- Closes a dovetail groove behind a cord-adjusting block, and holds the block's five screws so that turning them back pushes their pins out.
- Datum: middle of the groove's floor at the block's rear face, X forward; mm.
- Screw heads against that face: 4.2 across, 1.8 high, at 6.4 pitch, centres 4.7 above the floor. A cross-head driver must reach them from behind.
- Groove: 37.7 wide at the floor up to 1.2, narrowing to 34.5 at 2.8 high, open to the rear.
- A sprung barb on the floor, 3 wide and 0.7 high, has its holding face 3.65 behind the datum. The keeper must push it down while sliding in, and then sit in front of it.
- Loads: a driver's push, and a sticking pin.
- It comes out for service. 30 needed a year.

The barb leaves 3.65 mm, so the plate is 3.4 mm thick and snaps in with 0.25 mm to spare. It has the same dovetail foot as the groove, 0.25 mm clear on each side.

Five recesses in the front face, 4.7 mm across and 2 mm deep, take the 1.8 mm heads with a little end play. The 1.4 mm behind them is pierced with 3.4 mm holes. These pass the driver but not the 4.2 mm heads, so a screw turned back has to push its pin forward.

A ramp under the front edge, 2 mm long and 1 mm high, rides up on the 0.7 mm barb and presses it down. The front edges are chamfered by 0.6 mm to find the groove.

It is printed in solid ABS with the recesses upward, so nothing needs support.

CAD program (build123d, mm):

```python
"""Tensioner keeper. Follows the block into the dovetail and keeps the screws' heads against it."""

from build123d import *

FINGERS = ("little", "ring", "middle", "index")
DIGITS = (*FINGERS, "thumb")
SIDE_PLAY = 0.4
EDGE_R = 1.5
BLOCK_W = 34
BLOCK_H = 8.6
DOVETAIL_OUT, DOVETAIL_LAND, DOVETAIL_H, SLIDE_PLAY = 1.6, 1.2, 2.8, 0.25
PIN_PITCH = 6.4
PIN_Z = 4.7
TENSION_HEAD_D = 4.2
KEEPER_T, KEEPER_RECESS, KEEPER_HOLE_D, KEEPER_LEAD_IN, KEEPER_RAMP = 3.4, 2, 3.4, 0.6, (2, 1)
BARB_W = 3
PIN_Y = {name: (k - 2) * PIN_PITCH for k, name in enumerate(DIGITS)}


def block_section(play=0, height=BLOCK_H):
    """The tensioner block from behind, with its dovetail foot."""
    half = BLOCK_W / 2 + play
    with BuildSketch(mode=Mode.PRIVATE) as section:
        side = [(half + DOVETAIL_OUT, 0), (half + DOVETAIL_OUT, DOVETAIL_LAND), (half, DOVETAIL_H), (half, height)]
        Polygon(*side, *[(-y, z) for y, z in side[::-1]], align=None)
        fillet(section.vertices().group_by(Axis.Y)[-1], EDGE_R)
    return section.sketch


section = block_section()
with BuildPart() as keeper:
    extrude(Plane.YZ * section, -KEEPER_T)
    chamfer(keeper.faces().sort_by(Axis.X)[-1].edges(), KEEPER_LEAD_IN)
    with BuildSketch(Plane.XZ):  # a ramp that presses the barb on the groove's floor down
        Polygon((-KEEPER_RAMP[0], 0), (0, 0), (0, KEEPER_RAMP[1]), align=None)
    extrude(amount=BARB_W / 2 + SIDE_PLAY, both=True, mode=Mode.SUBTRACT)
    with Locations(Plane.YZ), Locations(*[(y, PIN_Z) for y in PIN_Y.values()]):
        CounterBoreHole(KEEPER_HOLE_D / 2, TENSION_HEAD_D / 2 + SLIDE_PLAY, KEEPER_RECESS)

result = keeper.part
```
